Grass is cut by this upper blade of hand shears, which swings 24° to the left from its shut position and needs an edge of at least 46 HRC that stands wet grass. The datum is the pivot's centre on the fixed blade's top face, with the blades shut: an 8 mm stud is the bearing, a 5 mm stop pin stands 15.8 mm ahead and 16.4 mm right, and the fixed blade reaches 158 mm ahead, its edge 4.3 mm right of the pivot near the tip. A 4.5 mm rod pulls with up to 340 N at a point 15 mm right and 3.1 mm behind, leaning 12° in its hole, with a head under the blade that needs 1.25 mm of height; a 4 mm peg 11.5 mm behind keys the shoe that presses the heel down with 67 N and, under the heel, the 1.6 mm slide pad that carries it. Tips must open 50 mm; 100,000 a year.

The edges must touch where they cross, all the way to the tip, yet the rod's head needs room under the heel. So the blade is stepped and bowed.

It is stamped from 1.9 mm stainless 420, hardened to 52 HRC and ground. The heel stands 1.6 mm above the fixed blade, which leaves 0.35 mm under the rod's head. From 10.5 mm ahead of the pivot it slopes down at 10° and lies flat from about 20 mm. Three bends of 0.8° then bow the free blade 3.8 mm downward at the tip, so it springs against the lower edge.

The blade reaches 156 mm ahead and overlaps the fixed edge by about 2 mm at the tips. The 24° swing opens them about 60 mm. The right edge is a 900 mm arc with a 30° bevel on top.

The ear's hole is 5.15 mm, because a leaning 4.5 mm wire takes up 5.0 mm. A straight shoulder on the right meets the stop pin.

The model, in CadQuery:

```python
"""Moving blade, pointing to -y, drawn as it sits when shut: sprung flat.

Its three bends of 0.8 degrees, 28, 66 and 104 mm ahead of the pivot, are not modelled.
"""

from math import asin, cos, degrees, radians, sin, tan
import cadquery as cq


def turned(u, v, angle, about=(0, 0)):
    """The point (u, v) of axes that are turned by angle and start at about."""
    c, s = cos(radians(angle)), sin(radians(angle))
    return about[0] + u * c - v * s, about[1] + u * s + v * c


BLADE = 1.9
GROUND = 0.1  # taken off the faces that shear
THIN = BLADE - GROUND
END_PLAY = 0.3
PIVOT, EAR, OPEN = (15, -30), (0, -33.3), 24
EAR_SHUT = turned(EAR[0] - PIVOT[0], EAR[1] - PIVOT[1], -OPEN)  # from the pivot
EAR_HOLE = 5.15
LIFT, STEP_Y, STEP, STEP_BEND = 1.6, -10.5, 10, 20  # the moving blade's heel stands clear of the fixed blade, and slopes down to it from here
BEVEL = 30
STOP_AT = (-1.4, -45.8)
STOP_D = 5
SHOULDER = STOP_AT[0] + STOP_D / 2 - PIVOT[0]  # where the shut blade meets the stop pin
MOVING_EDGE = (-13.7, -40, 900, -20.5)
MOVING_OUTLINE = [(9, 17.2, 7), (-10, 17.2, 4), (-26, -1.5, 5.1), (-13.3, -2.1, 2), (-13.1, -7, 10), (-11.3, -12.4, 2), (SHOULDER, -14.9, 1.5),
                  (SHOULDER, -21, 0), (-14.7, -84, 900), (-6.4, -156, 1.2), (-1.9, -156, 3), (9.5, -78, 750)]
STUD_D = 8
SHOE_PEG, SHOE_PEG_AT = 4, (0, 11.5)  # keys shoe and slide pad to the blade


def outline(corners, plane="XY"):
    """The closed wire through a list of corners (x, y, fillet radius)."""
    points = [cq.Vector(x, y) for x, y, _ in corners]
    wire = cq.Workplane(plane)
    for i, (corner, (_, _, radius)) in enumerate(zip(points, corners)):
        back = (points[i - 1] - corner).normalized()
        ahead = (points[(i + 1) % len(points)] - corner).normalized()
        half = back.getAngle(ahead) / 2
        start = corner + back * (radius / tan(half))
        end = corner + ahead * (radius / tan(half))
        wire = wire.lineTo(start.x, start.y) if i else wire.moveTo(start.x, start.y)
        if radius:
            middle = corner + (back + ahead).normalized() * (radius / sin(half) - radius)
            wire = wire.threePointArc((middle.x, middle.y), (end.x, end.y))
    return wire.close()


def bevel(edge, side, z, rise):
    """What grinding takes off an edge that faces side (+1 is +x): a cone about the centre of the edge's arc."""
    x, y, radius, start = edge
    width, first = BLADE / tan(radians(BEVEL)), degrees(asin((start - y) / radius))
    ring = (
        cq.Workplane("XZ")
        .polyline([(radius - 2 * width, 2 * rise * BLADE), (radius + width, -rise * BLADE), (radius + width, 2 * rise * BLADE)])
        .close()
        .revolve(14, (0, 0), (0, 1))
    )
    return (
        ring.rotate((0, 0, 0), (0, 0, 1), first - 14 if side > 0 else 180 - first)
        .translate((x - side * radius, y, z))
    )


def moving_blank(height):
    blank = outline(MOVING_OUTLINE)
    for place, d in (((0, 0), STUD_D + 0.15), (EAR_SHUT, EAR_HOLE), (SHOE_PEG_AT, SHOE_PEG + END_PLAY)):
        blank = blank.moveTo(*place).circle(d / 2)
    return blank.extrude(height)


foot, shift = STEP_Y - (LIFT + GROUND) / tan(radians(STEP)), BLADE * tan(radians(STEP / 2))
section = [(30, LIFT, 0), (STEP_Y, LIFT, STEP_BEND), (foot, -GROUND, STEP_BEND + BLADE), (-170, -GROUND, 0),
           (-170, THIN, 0), (foot - shift, THIN, STEP_BEND), (STEP_Y - shift, LIFT + BLADE, STEP_BEND + BLADE), (30, LIFT + BLADE, 0)]

result = (
    moving_blank(LIFT + 2 * BLADE)
    .intersect(outline(section, "YZ").extrude(30, both=True))
    .cut(bevel(MOVING_EDGE, -1, 0, 1))
)
```
